- Top of an outrunner motor's rotor: it joins shaft, magnet ring and propeller.
- Datum: the motor's axis and mounting face, z up.
- Shaft: 3.17 mm, top end at z 29.5, its last 1 mm tapered.
- Steel ring: 27.9 outside, 25.3 bore, top at z 22.5.
- Fourteen magnets inside the ring, each spanning 21 degrees, tops at z 20.
- Fixed below: a bearing tube 10 mm across ending at z 22.5, a stator 22 mm across up to z 20, and its windings, within that width, up to z 21.8.
- A wave spring, 4.7 mm across and 1.2 mm high as fitted, sits on the upper bearing at z 22.5. It needs 0.2 mm of travel either way.
- Propeller: 6.03 mm bore, hub 8 mm thick, held by an M6 right-hand nut threaded 8.5 mm deep.
- 8.5 N thrust upward, 0.14 N m, 8,000 rpm anticlockwise. The windings need cooling air.
- 20,000 a year.

Everything here must run true to one axis, so I turn the cap from 6061 bar and mill only what is not round.

The shaft bore is 3.15 mm, a 0.02 mm press, and ends on a flat floor that sets the shaft's height. An M2.5 set screw locks it. The spigot is 0.04 mm larger than the ring's bore. Fourteen teeth below it, 0.85 mm wide and 1.2 mm high, space the magnets, and the floor between them stops the magnets at z 20.

The ceiling clears the bearing tube by 0.4 mm, twice the spring's travel. The spring sits in a pocket 5 mm across and 0.8 mm deep. If the bell is pushed down, it lands on the tube before the spring is pressed solid.

The hub rests on a 12 mm seat. The stud stands 15 mm above it, so 7 mm enters the nut. Five curved vents through the crown let air out over the windings.

The part in build123d (millimetres):

```python
"""Bell cap."""

from build123d import *

TUBE_H = 22.5
SHAFT_ENDS = (-2.3, 29.5)
SHAFT_PILOT = 3
SHAFT_STEP = 0.5
WAVE_SEAT_D = 5
WAVE_SEAT_H = 0.8
BELL_GAP = 0.4  # between the cap and the base's tube: the wave spring takes up 0.2 either way in the rotor's stack
STATOR_H = 12
STATOR_Z = 8
MAGNETS = 14
BELL_D, RING_BORE, RING_Z = 27.9, 25.3, (5.5, 22.5)  # the ring's wall is as thick as the magnets whose flux it returns
RECESS_D, PRESS = 23.2, 0.04
COMB_W, COMB_H, MAGNET_TOP = 0.85, 1.2, STATOR_Z + STATOR_H  # teeth on the cap's spigot space the magnets, which stop between them
SPIGOT_H = RING_Z[1] - MAGNET_TOP + COMB_H
CEILING = TUBE_H + BELL_GAP
CAP_RIM, CAP_CROWN, CROWN_D, SEAT_D, SEAT_Z = 23.5, 25.5, 16, 12, 30
STUD_M = 6
STUD_TOP = 45
SHAFT_SEAT_D = 3.15
SET_M = 2.5
SET_Z = 27.7
VENTS, VENT_R, VENT_W, VENT_ARC = 5, 9.3, 4, 26
UP = (Align.CENTER, Align.CENTER, Align.MIN)


def outline(points, radius=0, plane=Plane.XY):
    """A polygon with rounded corners, on a plane."""
    with BuildSketch(mode=Mode.PRIVATE) as sketch:
        with BuildLine():
            Polyline(*points, close=True)
        make_face()
        if radius:
            fillet(sketch.vertices(), radius)
    return plane * sketch.sketch_local.face()


def level(z):
    return Plane.XY.offset(z)


def revolved(points):
    """A body of revolution about z, from (radius, z) points."""
    return Solid.revolve(outline(points, plane=Plane.XZ), 360, Axis.Z)


CAP_SPIGOT = [(RING_BORE / 2 + PRESS / 2 - 0.3, RING_Z[1] - SPIGOT_H), (RING_BORE / 2 + PRESS / 2, RING_Z[1] - SPIGOT_H + 0.3),
              (RING_BORE / 2 + PRESS / 2, RING_Z[1]), (BELL_D / 2, RING_Z[1]), (BELL_D / 2, CAP_RIM)]
CAP_TOP = [(BELL_D / 2, CAP_RIM), (CROWN_D / 2, CAP_CROWN), (SEAT_D / 2, CAP_CROWN), (SEAT_D / 2, SEAT_Z), (STUD_M / 2, SEAT_Z),
           (STUD_M / 2, STUD_TOP - 0.7), (STUD_M / 2 - 0.7, STUD_TOP)]

r, floor, seat = SHAFT_SEAT_D / 2, SHAFT_ENDS[1], CEILING + WAVE_SEAT_H
body = revolved([*CAP_SPIGOT, *CAP_TOP[1:], (0, STUD_TOP), (0, floor), (SHAFT_PILOT / 2, floor), (SHAFT_PILOT / 2, floor - SHAFT_STEP), (r, floor - SHAFT_STEP),
                 (r, seat + 0.3), (r + 0.3, seat), (WAVE_SEAT_D / 2, seat), (WAVE_SEAT_D / 2, CEILING), (RECESS_D / 2, CEILING), (RECESS_D / 2, RING_Z[1] - SPIGOT_H)])
with BuildPart() as cap:
    add(body)
    with BuildSketch(level(MAGNET_TOP)):  # the magnets' seats
        Circle(BELL_D / 2)
        with PolarLocations(RING_BORE / 2, MAGNETS, 180 / MAGNETS):
            Rectangle(BELL_D - RECESS_D, COMB_W, mode=Mode.SUBTRACT)
    extrude(amount=-COMB_H, mode=Mode.SUBTRACT)
    with BuildSketch(level(CEILING)):
        for k in range(VENTS):
            SlotArc(Edge.make_circle(VENT_R, Plane.XY, 360 / VENTS * (k + 0.5) - VENT_ARC / 2, 360 / VENTS * (k + 0.5) + VENT_ARC / 2), VENT_W)
    extrude(amount=CAP_CROWN - CEILING, dir=(0, 0, 1), mode=Mode.SUBTRACT)
    with Locations(Location((0, 0, SET_Z), (0, 90, 0))):
        Cylinder(SET_M / 2, SEAT_D / 2, align=UP, mode=Mode.SUBTRACT)

result = cap.part
```
